This part closes the outer side of an oil-filled chain case on an underwater crawler.

1. The case's wall is 3 mm stainless sheet. It runs round an oval with straight sides, 68 mm inside radius, with centres 263.7 mm apart. The part closes its outer end for good; the whole case comes off for service.
2. Oil goes in at the lower end and air leaves at the upper end. Two threaded bosses, 24 mm across with an M12 × 1.5 bore, sit on the outside for this, on the centre line, 56 mm beyond each centre.
3. A shaft ends 1.5 mm inside the wall's outer end.
4. A compensator keeps the oil 0.2 bar above the water at any depth.
5. It is on the machine's outer side and meets fresh water, silt and the odd knock.
6. 40 a year.

Since the oil follows the water's pressure, the lid carries only 0.2 bar, outward. Over its 136 mm width, 3 mm sheet sees 0.02 × 136²/(2 × 3²) = 21 MPa. Stainless 304 of the wall's own thickness is enough, and equal thicknesses weld well.

The lid is a flat, laser-cut oval with 69.5 mm end radii. Its edge lies on the middle of the wall's 3 mm. That leaves an open corner all round, which the weld fills over both cut edges, and nothing reaches inward toward the shaft's end.

Two 14 mm holes lie under the bosses, wider than their M12 bore, so oil and air pass freely. Threads in 3 mm sheet would have only two turns, hence the bosses. A boss's outer edge comes to 68 mm from the centre, still on the lid.

The outline's edges are broken by 0.3 mm.

The part in CadQuery (millimetres):

```python
"""Case lid. Closes the chain case, which is filled to its vent with oil"""

import math
import cadquery as cq

EDGE_BREAK = 0.3  # ISO 13715: the free edges of pieces that are not tumbled are broken by so much
BIG_PLUG = 12
MOTOR_AT = (-58, 247)
CHAIN_TAKE_UP = 10
CHAIN_SPAN = math.hypot(*MOTOR_AT)
CASE_R = 68
CASE_T = 3
CASE_PLUG_R = 56
CASE_SPAN = CHAIN_SPAN + CHAIN_TAKE_UP
CASE_PLUGS = [(-CASE_PLUG_R, 0), (CASE_SPAN + CASE_PLUG_R, 0)]  # to fill and drain at the bottom, to vent at the top

case_width = 2 * CASE_R + CASE_T

result = (
    cq.Workplane("XY")
    .moveTo(CASE_SPAN / 2, 0)
    .slot2D(CASE_SPAN + case_width, case_width)
    .extrude(CASE_T)
    .faces("|Z")
    .edges()
    .chamfer(EDGE_BREAK)
    .faces(">Z")
    .workplane(origin=(0, 0, 0))
    .pushPoints(CASE_PLUGS)
    .hole(BIG_PLUG + 2)
)
```
